A toy's steering turret, 54 mm across, must be held at one heading when a slider is pushed 3 mm toward it, even if the turret's notch comes round only later. The notch is 3.5 mm wide and 2.5 mm deep; the part reaches it through a 3.3 mm wide window and a 3.2 mm channel in the slider, which opens 34.3 mm from the turret's axis into a pocket 5.3 mm wide and 7.9 mm long, with 6.5 mm of height from the pocket's floor to a rib above. A spring of 3 mm inside diameter pushes it inward from the pocket's far end, the tip must clear the turret by at least 0.5 mm when the slider is out, and the blocked drive loads it sideways with up to 1.5 N; 150,000 are needed a year.

It has to slide freely, wait on the turret's rim under spring pressure, and then drop into the notch. Acetal slides freely without grease under so light a load, and a part this small is moulded.

The tongue is 6.7 mm long from its shoulder, so with the slider out its tip stands 27.6 mm from the axis, 0.6 mm clear of the turret. Pushed in by 3 mm, it enters the notch by 2.4 mm. It is just under 3 mm wide, which leaves about 0.3 mm on each side in the notch, or under a degree of heading. The tip's edges are chamfered 0.4 mm to find the notch.

Behind it, a head of 6 x 4.9 x 1.5 mm stops against the end of the pocket, so the spring can't push the pawl out. A 2.7 mm spigot centres the spring.

With some 17 mm² of section, the tongue hardly feels 1.5 N.

The part in CadQuery (millimetres):

```python
"""Pawl. z points from its shoulder to the turret."""

import math
import cadquery as cq

RIB_DRAFT = 0.6
PAWL_W = 3
PAWL_TIP = 27.6
PAWL_SHOULDER = 34.3
PAWL_H = 6


def tan(degrees):
    return math.tan(math.radians(degrees))


def block(length, width, height, draft=RIB_DRAFT):
    """A drafted block up from z = 0, length by width at its tip."""
    grow = 2 * height * tan(draft)
    return cq.Workplane("XY").rect(length + grow, width + grow).extrude(height, taper=draft)


def peg(d, root, tip, draft=RIB_DRAFT):
    """A drafted boss or core pin along z, d across at its tip."""
    return (
        cq.Workplane("XZ")
        .polyline([(0, root), (d / 2 + abs(tip - root) * tan(draft), root), (d / 2, tip), (0, tip)])
        .close()
        .revolve(360, (0, 0), (0, 1))
    )


pawl = (
    block(PAWL_H - 0.2, PAWL_W - 0.14, PAWL_SHOULDER - PAWL_TIP)
    .faces(">Z")
    .edges()
    .chamfer(0.4)
    .union(cq.Workplane("XY").rect(PAWL_H, 4.9).extrude(-1.5))
    .union(peg(2.7, -1.5, -3.2))
)

result = pawl
```
